On a hand-moved stage, this piece carries the left ends of the front guide shaft and of a digital scale's beam. From the shaft's axis: the Ø16 h6 shaft is pushed in from the left, through this piece, and ends 9 mm from its right face; the deck lies 29 mm below, with holes for M4 screws 9 mm in front and behind, reached from underneath; the beam, 16 wide and 4 thick, lies with its underside 28 mm above and its middle 2 mm behind, needs an end stop on the left, and is pressed backwards by a clamp whose M3 screw enters from the front at 24.5 mm. The right face also stops the table's Ø46 housing, up to 15 mm is free along the shaft, the load is about 100 N downward, and 40 are needed a year.

Two things must keep their place on one small foot, the shaft and the beam, so one milled block of aluminium 6061-T6, anodised black, holds both. It is 12 mm thick, which gives the shaft 9 mm of seat; 100 N on 16 × 9 mm is under 1 MPa.

The bore is reamed right through, with a 0.5 mm lead-in on the left where the shaft enters. An M5 grub screw from behind locks it. The foot is 31 mm deep and takes two M4 threads from below.

On top, a 7 mm floor carries the beam and holds the clamp's M3 thread. A 6 mm wall behind is the face that the beam is pressed against. A lip 1 mm high and 1.5 mm wide at the left edge is the end stop.

The nose reaches 23 mm forward, as far as the housing's radius, so the table lands on a broad face. It has a recess in front.

The part in CadQuery (millimetres):

```python
"""Left support."""

import cadquery as cq

PITCH = {2: 0.4, 2.5: 0.45, 3: 0.5, 4: 0.7, 5: 0.8, 6: 1}
FOOT_H = 38.5
DECK_T = 5
FLOOR_T = 1.5
CELL = 30
FRAME_LOW = FOOT_H + FLOOR_T
FRAME_TOP = FRAME_LOW + 2 * CELL
DECK_TOP = FRAME_TOP + DECK_T
SHAFT_D, SHAFT_Z = 16, 134
LEAD_IN = 0.5
FRONT_SHAFT_Y = -250
SUPPORT_T = 12
SUPPORT_Y, SUPPORT_NECK = (-15, 16), [(16, 9), (11, 12)]  # foot and rear outline, from the shaft
SUPPORT_RECESS = (4, -16, (-21, -12))  # in the nose: half width, floor and heights
SUPPORT_SCREWS = (-9, 9)
HOUSING_R = 23
SCALE_Y, SCALE_Z = -248, 162
SCALE_W, SCALE_T = 16, 4
LEDGE_T = 7
LEDGE_WALL = 6
LEDGE_GAP = 7  # the cutter's way between the lip and the rear wall
JAW_DRAW = 0.3
LEDGE_LIP = (1.5, 1)
SCALE_SEAT = SCALE_Z - SHAFT_Z
SUPPORT_SHOULDER = SCALE_SEAT - LEDGE_T - 1
LEDGE_Y = (SCALE_Y - FRONT_SHAFT_Y - SCALE_W / 2 + JAW_DRAW, SCALE_Y - FRONT_SHAFT_Y + SCALE_W / 2 + LEDGE_WALL)


def tap(body, size, depth, plane, *mouths):
    """Blind threads; the core drill goes three pitches deeper."""
    return (
        body.copyWorkplane(plane)
        .pushPoints(mouths)
        .cboreHole(size - PITCH[size], size, depth, depth + 3 * PITCH[size])
    )


(front, rear), low, under, top = LEDGE_Y, DECK_TOP - SHAFT_Z, SCALE_SEAT - LEDGE_T, SCALE_SEAT + SCALE_T
neck = SUPPORT_NECK[-1][0]
outline = [
    (SUPPORT_Y[1], low),
    *SUPPORT_NECK,
    (neck, under),
    (rear, under),
    (rear, top),
    (rear - LEDGE_WALL, top),
    (rear - LEDGE_WALL, SCALE_SEAT),
    (front, SCALE_SEAT),
    (front, SUPPORT_SHOULDER),
    (-23, SUPPORT_SHOULDER),
    (-23, -10),
    (SUPPORT_Y[0], low),
]
support = cq.Workplane("YZ").polyline(outline).close().extrude(SUPPORT_T / 2, both=True)
for y, z, radius in [(*SUPPORT_NECK[-1], 4.5), (neck, under, 4.5), (-23, SUPPORT_SHOULDER, 4), (-23, -10, 10)]:
    support = support.edges(cq.selectors.NearestToPointSelector((0, y, z))).fillet(radius)

# An H7 bore along x; the shaft enters from the left.
support = (
    support.faces("<X")
    .workplane(origin=(0, 0, 0))
    .pushPoints([(0, 0)])
    .cskHole(SHAFT_D, SHAFT_D + 2 * LEAD_IN, 90)
)

support = support.cut(cq.Workplane("XZ").circle(5 / 2).extrude(-SUPPORT_Y[1]))
support = tap(support, 4, 9, cq.Workplane("XY", origin=(0, 0, low)).transformed(rotate=(180, 0, 0)), *((0, y) for y in SUPPORT_SCREWS))
support = tap(support, 3, 8, cq.Workplane("XZ", origin=(0, front, SCALE_SEAT - LEDGE_T / 2)), (0, 0))

lip = cq.Workplane("XY", origin=(-SUPPORT_T / 2, front, SCALE_SEAT)).box(
    LEDGE_LIP[0], rear - LEDGE_WALL - LEDGE_GAP - front, LEDGE_LIP[1], centered=False
)

half, floor, zs = SUPPORT_RECESS
recess = (
    cq.Workplane("XZ", origin=(0, -HOUSING_R, sum(zs) / 2))
    .rect(2 * half, zs[1] - zs[0])
    .extrude(-(floor + HOUSING_R))
    .edges("|Y")
    .fillet(2.5)
)

result = support.union(lip).cut(recess)
```
